One shaft turns 22 flat discs in the mouths of a vibraphone's resonator tubes, at up to 150 rpm, all in one plane. Distances are from its driven end. Discs of 34 mm sit at 48.9 mm and on at 45.18 mm pitch (seven); 40 mm discs from 368.2 at 51.21 (seven); 46 mm from 729.7 at 57.23 (three); 52 mm from 904.4 at 63.25 (five). Each is held by an M3 screw. Bearings for a 6 mm shaft are centred at 21.3, 598.6 and 1,203.1 mm; the first is 10 mm long and the middle one 7 mm. Collars 8 mm long flank the last, 0.2 mm off its 10 mm body. A pulley covers the first 13.5 mm, with its set screw at 9.5. The shaft passes through 10 mm holes in the tubes. 300 a year, indoors.

The bearings fix the diameter at 6 mm. I use 303 stainless rod because it cuts freely, and this shaft has 22 tapped holes. It also needs no coating that would alter the fit.

The length is 1,217 mm, just past the outer collar. Between bearings the round rod would sag about 0.3 mm under its own weight; with the flats cut and the discs on, it is at most about 0.6 mm, against 2 mm of room in the tubes' holes.

Each disc gets a milled flat, 2 mm above the axis and 3 mm longer than the disc, with an M3 thread right through the 5 mm that remains. All the flats are on one side, which puts the discs in one plane. The pulley's set screw has an 8 mm flat on that same side, so the screw shows how the discs stand. The flats stop short of the bearings and collars, which run or grip on full round rod.

The part in CadQuery (millimetres):

```python
"""Rear fan shaft, along X with its flats facing up. The driven end is at x = -602.7, not at the origin. The fans are the discs."""

from math import hypot
import cadquery as cq

BAR_GAP = 6
LOW_EDGE = 581
TAPER = 0.18
WIDTHS = [57] * 5 + [51] * 3 + [45] * 7 + [39] * 7
MIDDLE = 0.5
TUBE_WALL = 1
TUBE_OVER = 3
SHAFT_D = 6
SHAFT_FLAT = 2
SHAFT_TO = 612
FAN_PLAY = 3
BELT_X = -597.5
PULLEY_W = 5.5
FAN_HUB_L = 8
SCREW_D = 3
NATURAL_X = [LOW_EDGE - sum(WIDTHS[:k]) - k * BAR_GAP - w / 2 for k, w in enumerate(WIDTHS)]


def run(share, x):
    """The distance along the shaft for a distance x along the keyboard, to which the shaft lies askew."""
    return x * hypot(1, share * TAPER)


def tube_d(width):
    return width + TUBE_OVER


def fan_d(d):
    return d - 2 * (TUBE_WALL + FAN_PLAY)


def pulley_screw(grooves, hub):
    return grooves * PULLEY_W + hub / 2


# Both ends, and the middle and length of each flat: the pulley's, then the fans'.
start = run(MIDDLE, BELT_X) - PULLEY_W / 2
stop = run(MIDDLE, SHAFT_TO)
seats = [(run(MIDDLE, x), fan_d(tube_d(width)) + FAN_PLAY) for x, width in zip(NATURAL_X, WIDTHS)]
flats = [(start + pulley_screw(1, FAN_HUB_L), FAN_HUB_L), *seats]

shaft = cq.Workplane("YZ", origin=(start, 0, 0)).circle(SHAFT_D / 2).extrude(stop - start)

for s, length in flats:
    shaft = shaft.cut(
        cq.Workplane("XY", origin=(s, 0, SHAFT_FLAT)).rect(length, SHAFT_D).extrude(SHAFT_D)
    )

# Tapped M3 right through the shaft at each fan
screws = (
    cq.Workplane("XY", origin=(0, 0, SHAFT_FLAT))
    .pushPoints([(s, 0) for s, _ in seats])
    .circle(SCREW_D / 2)
    .extrude(-(SHAFT_D + 0.5))
)

result = shaft.cut(screws)
```
